At the far end of a robot's belt drive the belt must turn back, with both runs parallel so that its tension stays the same along the stroke.

- Belt: 15 mm wide, 5 mm pitch, teeth inward. Tooth tips lie 2.51 mm inside the pitch line.
- Drive pulley: 30 teeth, pitch diameter 47.75 mm.
- Bearings: two 608, 8 × 22 × 7 mm, on a fixed pin with a 1 mm shim between their inner rings and a 2 mm spacer from each inner ring to the yoke.
- Yoke gap 19 mm; its floor is 30 mm from the axis.
- Pull 500 N, up to 300 rpm, reversing.
- The belt must not walk off; 60 a year.

On a plain face the belt would ride on its tooth tips. For parallel runs that face would have to measure 47.75 − 2 × 2.51 = 42.7 mm.

That is too small for a plain face. Belt makers allow one on the toothed side only from about 40 teeth, here 40 × 5 / π = 63.7 mm of pitch diameter, and this idler matches 30 teeth. The belt would bend sharply between its teeth and wear their tips. So the idler has 30 teeth, like the drive pulley. The belt's lands lie 0.57 mm inside the pitch line, so it measures 47.75 − 2 × 0.57 = 46.6 mm over the teeth. The gaps between them are 2.16 mm deep, and the belt's teeth 2.51 − 0.57 = 1.94 mm high, so the belt rests on its lands and not on its tips. The gaps are cut to the belt's HTD 5M profile; the model draws their flanks straight.

The face is 16 mm wide for the 15 mm belt, between two 1 mm flanges of 51 mm diameter. They stand 2.2 mm above the teeth. The belt's back lies 1.17 mm outside the pitch line, so 0.57 + 1.17 = 1.74 mm above the teeth, and the flanges cover its whole edge. The whole is 18 mm wide, which leaves 0.5 mm to the yoke on each side.

The bore runs straight through at 21.99 mm, a light press for the bearings' outer rings. A groove in its middle takes a 1 mm circlip. That spaces the outer rings just as the shim spaces the inner ones, so neither bearing is loaded sideways.

Turned from 6061 bar, with outside, seat and groove in one chucking, it runs true. The teeth are then cut with the idler held on an arbor in its bore, so that they run true too. The flanges follow: two 6061 rings, pressed on 38 mm spigots at the idler's ends and staked flush. The model draws them in one with the idler.

The part in CadQuery (millimetres):

```python
"""Idler."""

import cadquery as cq

IDLER_D, IDLER_FACE, IDLER_RIM, IDLER_W = 46.6, 16, 51, 18  # over the teeth; two flanges keep the belt on
IDLER_TEETH, TOOTH_GAP = 30, ((0.3, 1.75), (-2.16, 1), (-2.16, -1), (0.3, -1.75))  # HTD 5M, drawn with straight flanks
BEARING_608 = (8, 22, 7)
IDLER_GROOVE = (23, 1.1)  # DIN 472
BEARING_PRESS = 0.01
LEAD_IN = 0.5
SIDES = (-1, 1)

d = BEARING_608[1] - BEARING_PRESS
teeth = (
    cq.Sketch()
    .circle(IDLER_D / 2)
    .parray(IDLER_D / 2, 180 / IDLER_TEETH, 360, IDLER_TEETH)  # half a pitch round, to mesh with the belt as it lies in the robot
    .polygon([*TOOTH_GAP, TOOTH_GAP[0]], mode="s")
)
idler = cq.Workplane("XY", origin=(0, 0, -IDLER_FACE / 2)).placeSketch(teeth).extrude(IDLER_FACE)

for side in SIDES:  # the flanges are rings, pressed on once the teeth are cut
    flange = (
        cq.Workplane("XY", origin=(0, 0, side * IDLER_FACE / 2))
        .circle(IDLER_RIM / 2)
        .extrude(side * (IDLER_W - IDLER_FACE) / 2)
    )
    idler = idler.union(flange)

# A bored hole with its lead-in.
idler = (
    idler.faces(">Z").workplane(origin=(0, 0, 0)).hole(d)
    .faces("<Z or >Z").edges(cq.selectors.RadiusNthSelector(0)).chamfer(LEAD_IN)
)
idler = idler.cut(cq.Workplane("XY").cylinder(IDLER_GROOVE[1], IDLER_GROOVE[0] / 2))  # the circlip stands between the bearings

result = idler
```
